Background: a pool robot drives up walls, so its battery must stay put in any attitude. This part holds it down in the dry box.

Measured from the box floor and the battery's centre:
- battery 113 wide, 72 fore and aft, 38 high, 0.61 kg; low fences stop it sideways;
- a foam pad on top, 101 × 20 × 2, centred 14 behind the middle, to be squeezed by about a third;
- two bosses for 3.5 mm screws, 68.5 each side and 14 behind the middle, tops 11.3 above the floor;
- drive motors overhead from 4 in front of the middle forward, undersides at 42.3; pump motor above 53;
- leads leave the battery's top 30 behind the middle.

Up to 60 °C, dry. One per robot, 20,000 a year.

Upside down, the battery weighs on the clamp with 6 N, and the pad must press harder than that to keep it on the floor. A plain bridge in ABS is strong enough, but too soft. Its top spans 116 and is 21 × 2.5 (I = 27 mm⁴, E = 2,200 MPa). With the hold of the legs counted, 6 N bows it up by 6 × 116³ / (260 × 2,200 × 27) = 0.6 mm, which is the pad's whole squeeze.

So two ribs run just inside its front and rear edges, up the outside of the legs and over the top, where they are 2 thick and 5 high. They make it about ten times as stiff (I = 270 mm⁴), and end 46.8 above the floor, 6 below the pump motor. Of the pad's designer this asks a soft foam that takes about 5 kPa at 30%, so that it presses with 10 N. The ribbed bridge still gives 10 × 116³ / (260 × 2,200 × 270) = 0.1 mm under that, so its underside is moulded 1.3 above the battery, for a pad squeezed to 1.4.

It is 24 wide at the feet and 21 at the top, and spans from 2 to 26 behind the battery's middle. That clears the drive motors in front and leaves the leads free behind. Its top is 2.5 thick and lies 1.3 above the battery, or 1.4 once the pad pushes it up. The 2 mm pad is thus squeezed by 30%, which takes up the tolerance of a wrapped battery pack and stops rattling.

The legs are 2.5 thick and lean in by 3°, so the part leaves its mould easily and guides itself over the battery. At the top, 0.5 mm remains on each side. Feet 3 thick reach out to the bosses, with a 3.9 mm hole in each.

The highest point is 46.8 above the floor. The mould parts at the feet and needs no slide.

The part in CadQuery (millimetres):

```python
"""Battery clamp, where it stands in the robot: the box floor is at z = 23.7, the battery's middle at x = 0, y = 22, and +y points to the rear."""

import math
import cadquery as cq

DRAFT = 0.7
SHUT_DRAFT = 3
WALL = 3.0
SCREW_CLEAR = 3.9
BOX_SEAT = 20.2
BOX_WALL = 3.5
PACK_SIZE = (113.0, 72.0, 38.0)
CLAMP_Y = 36.0
CLAMP_W = 24.0
CLAMP_X = 68.5
CLAMP_SEAT = 35.0
BOX_FLOOR = BOX_SEAT + BOX_WALL


def lean(length, angle=DRAFT):
    return abs(length) * math.tan(math.radians(angle))


def rounded(xs, ys, r=0.0, inset=0.0):
    """A level rectangle with round corners."""
    sketch = cq.Sketch().rect(xs[1] - xs[0] - 2 * inset, ys[1] - ys[0] - 2 * inset)
    return sketch.vertices().fillet(r - inset).reset() if r else sketch


def block(xs, ys, z0, z1, r=0.0, angle=DRAFT):
    """An upright block that has its sizes at z0 and is drafted toward z1."""
    end = rounded(xs, ys, r, lean(z1 - z0, angle)).moved(cq.Location((0, 0, z1 - z0)))
    return (
        cq.Workplane("XY", origin=(sum(xs) / 2, sum(ys) / 2, z0))
        .placeSketch(rounded(xs, ys, r), end)
        .loft(ruled=True)
    )


half, top = PACK_SIZE[0] / 2 + 1, BOX_FLOOR + PACK_SIZE[2] + 1.3  # the pad pushes the top up by 0.1
ys = (CLAMP_Y - CLAMP_W / 2, CLAMP_Y + CLAMP_W / 2)

clamp = block((-half - 3.5, half + 3.5), ys, CLAMP_SEAT, top + 2.5, 2, SHUT_DRAFT).union(
    block((-CLAMP_X - 6, CLAMP_X + 6), ys, CLAMP_SEAT, CLAMP_SEAT + WALL, 4, 1)
)

# Two ribs over legs and top keep the pad from bowing the bridge
for y in (CLAMP_Y - 8.5, CLAMP_Y + 8.5):
    clamp = clamp.union(block((-half - 8, half + 8), (y - 1.4, y + 1.4), CLAMP_SEAT, top + 7.5))

clamp = clamp.cut(block((-half - 1, half + 1), (0, 70), CLAMP_SEAT, top, angle=SHUT_DRAFT))

screws = (
    cq.Workplane("XY", origin=(0, CLAMP_Y, CLAMP_SEAT))
    .pushPoints([(-CLAMP_X, 0), (CLAMP_X, 0)])
    .circle(SCREW_CLEAR / 2)
    .extrude(WALL)
)
clamp = clamp.cut(screws)

result = clamp
```
